A screen arm made of two steel plates stands between the ears of a folded, powder-coated foot. By design there is 1 mm of air on each side, since folds and coats vary. Something has to fill it before the screws are tightened, or the ears bend inward.

Plate and ear overlap on an area 25 mm wide and 151 mm high. Two M6 screws pass through it on its centre line, 126 mm apart. Fitters push the piece down from above with the arm already standing in place, then put the screws in. On some machines they will need to thin it or swap it.

It is only squeezed, but it moves with the cockpit and must not rust or creep. 240 a year.

The gap sets the thickness, 1 mm, and the screws set the holes. What remains is the material and the outline.

I use stainless 304 and leave it bare. A coat would add an uncertain tenth or so to a part whose only job is thickness, and it would be lost when a fitter grinds the piece down. Plastic would creep under the screws and let them go slack.

The strip is 20 by 146 mm, a little smaller than the overlap, so nothing shows or catches. Two closed 6.6 mm holes keep it from wandering once the screws are in. An open fork could be slipped in past the screws, but here the screws go in last, so it would gain nothing. Corners of 8 mm radius help it enter from above. It is cut by laser, with no other step except deburring.

The model, in CadQuery:

```python
"""Front foot shim, drawn in the arm's own coordinates: y is up, and the strip's middle lies at x = -305, y = 845."""

import cadquery as cq

CLEAR = {3: 3.4, 4: 4.5, 5: 5.5, 6: 6.6, 8: 9, 10: 11, 12: 13.5}
SHIM_T = 1  # on each side of the arm, between its plate and the foot's ear; ground or exchanged to suit the folded and coated pieces
SHIM_W = 20
FRONT_ARM = [((38, 1577), (38, 1523)), ((196, 1343), (144, 1321)), ((90, 1033), (-12, 1088)), ((-305, 782), (-305, 908))]

bolts = FRONT_ARM[-1]

(x0, y0), (x1, y1) = bolts[0], bolts[-1]
result = (
    cq.Workplane("XY")
    .moveTo((x0 + x1) / 2, (y0 + y1) / 2)
    .rect(abs(x1 - x0) + SHIM_W, abs(y1 - y0) + SHIM_W)
    .extrude(SHIM_T)
    .edges("|Z")
    .fillet(8)
    .faces(">Z")
    .workplane(origin=(0, 0, 0))
    .pushPoints(bolts)
    .hole(CLEAR[6])
)
```
